We measure leakage through a metal wafer chuck, so it must be electrically isolated from the steel base that carries it. Please design the layer between them; 20 a year.

The base is 300 mm across and the chuck 305 mm, both flat. The gap between them may be up to 10 mm. Four M6 screws pass through on a radius of 135 mm, at 45° to the axes; they are at chuck potential. Three 4 mm lift pins pass on a radius of 30 mm, the first at 90°.

Up to 9.8 kN presses on a 90 mm square anywhere on the chuck, which must not sink or tilt noticeably. Clean room air, wiped with alcohol.

The layer must insulate and hardly compress. Under 9.8 kN on 90 × 90 mm the pressure is 1.2 MPa. An 8 mm PEEK disc, at 3.9 GPa, would sink about 2.5 µm there and tilt the chuck. Alumina, at about 370 GPa, gives 0.03 µm and does not take up alcohol.

The part is a plain disc, 300 mm across and 8 mm thick, pressed and fired. Both faces are ground afterwards, because firing leaves them neither flat nor parallel. The rim is ground to 300 mm and the seven holes are diamond-drilled after firing too: shrinkage is sure only to about 1%, which is 3 mm across the disc, and 1.35 mm at the screws' radius, more than the 1 mm they have to spare.

Ceramic dislikes threads and sharp edges, so there are only through holes and 0.5 mm edge chamfers. These run round the rim and round both mouths of all seven holes: with only the rim chamfered, fourteen sharp edges would be left to chip. The four screw holes are 8 mm, leaving 1 mm all round each M6 screw. The three pin holes are 6 mm, also with 1 mm all round. Loose on its screws the disc can slide by that whole 1 mm, so it is set even with the base's rim before they are tightened; then the pins never touch and chip the holes.

The model, in build123d:

```python
"""Chuck insulator."""

import math
from build123d import *

UP = (0, 0, 1)
DOWN = (0, 0, -1)
CUT = Mode.SUBTRACT
CAP = "ISO4762"


def polar(radius, angle):
    return radius * math.cos(math.radians(angle)), radius * math.sin(math.radians(angle))


def ring(radius, count, z, start=0):
    return [(*polar(radius, start + 360 * k / count), z) for k in range(count)]


def seat(at, out, along=None):
    """A place whose z axis points out of a face."""
    return Location(Plane(origin=at, x_dir=along, z_dir=out))


class Screws:
    """Like screws of one joint. grip is what they pass before the thread; seats are where their heads bear."""

    def __init__(self, m, length, grip, seats, kind):
        self.m, self.length, self.grip, self.seats, self.kind = m, length, grip, seats, kind


def screws(m, length, grip, out, points, kind=CAP):
    return Screws(m, length, grip, [seat(p, out) for p in points], kind)


BASE_TOP = 470
GUIDE_H = 45
PAD_Z = BASE_TOP + 4
Y_RAIL_Z = PAD_Z + 21
SADDLE_Z = Y_RAIL_Z + GUIDE_H
SADDLE_TOP = SADDLE_Z + 49
X_RAIL_Z = SADDLE_TOP + 21
CARRIAGE_Z = X_RAIL_Z + GUIDE_H
CARRIAGE_TOP = CARRIAGE_Z + 40
RAM_H = 130
RAM_Z = CARRIAGE_TOP + 7
RAM_TOP = RAM_Z + RAM_H
THETA_Z = RAM_TOP + 22
CELL_Z = THETA_Z + 19.5
CELL_H = 22
CELL_SHIM_T = 3
CHUCK_BASE_Z = CELL_Z + CELL_H + CELL_SHIM_T
INSULATOR_Z = CHUCK_BASE_Z + 20.5
CHUCK_Z = INSULATOR_Z + 8
PIN_R = 30
WASHER_T = 1.6
CHUCK_SCREWS = screws(6, 40, CHUCK_Z - CHUCK_BASE_Z + 2 + WASHER_T, DOWN, ring(135, 4, CHUCK_BASE_Z - 2 - WASHER_T, 45))


def datum(x, y, z):
    """A piece dimensioned in the machine's coordinates, with its own origin at this point."""
    return Locations((-x, -y, -z))


def outline(points):
    """A face inside the corners (u, v) or (u, v, radius)."""
    runs = []
    for before, here, after in zip(points[-1:] + points[:-1], points, points[1:] + points[:1]):
        corner, radius = Vector(here[:2]), here[2] if len(here) > 2 else 0
        a, b = (Vector(before[:2]) - corner).normalized(), (Vector(after[:2]) - corner).normalized()
        half = math.radians(a.get_angle(b)) / 2
        leg = radius / math.tan(half)
        runs.append([corner + a * leg, corner + (a + b).normalized() * (radius / math.sin(half) - radius), corner + b * leg] if radius else [corner])
    edges = []
    for run, following in zip(runs, runs[1:] + runs[:1]):
        if len(run) == 3:
            edges.append(Edge.make_three_point_arc(*run))
        if (run[-1] - following[0]).length > 1e-6:
            edges.append(Edge.make_line(run[-1], following[0]))
    return Face(Wire(edges))


def bosses(points, way, d, length, mode=Mode.ADD):
    add([Solid.make_cylinder(d / 2, length, Plane(origin=p, z_dir=way)) for p in points], mode=mode)


def holes(points, way, d, depth):
    bosses(points, way, d, depth, CUT)


def revolved(points, mode=Mode.ADD):
    """Turns an outline (r, z) about Z."""
    add(Solid.revolve(Plane.XZ * outline(points), 360, Axis.Z), mode=mode)


def along_screws(joint, d, start, end):
    add([at * Pos(0, 0, -end) * Solid.make_cylinder(d / 2, end - start) for at in joint.seats], mode=CUT)


def chuck_disc(d, zs, pin_hole):
    revolved([(0, zs[0]), (d / 2 - 0.5, zs[0]), (d / 2, zs[0] + 0.5), (d / 2, zs[1] - 0.5), (d / 2 - 0.5, zs[1]), (0, zs[1])])
    holes(ring(PIN_R, 3, zs[0], 90), UP, pin_hole, zs[1] - zs[0])


with BuildPart() as p, datum(0, 0, INSULATOR_Z):
    chuck_disc(300, (INSULATOR_Z, CHUCK_Z), 6)
    along_screws(CHUCK_SCREWS, 8, 0, CHUCK_SCREWS.grip)
    chamfer([e for e in p.edges().filter_by(GeomType.CIRCLE) if e.radius < 5], 0.5)  # both mouths of every hole, as on the rim

result = p.part
```
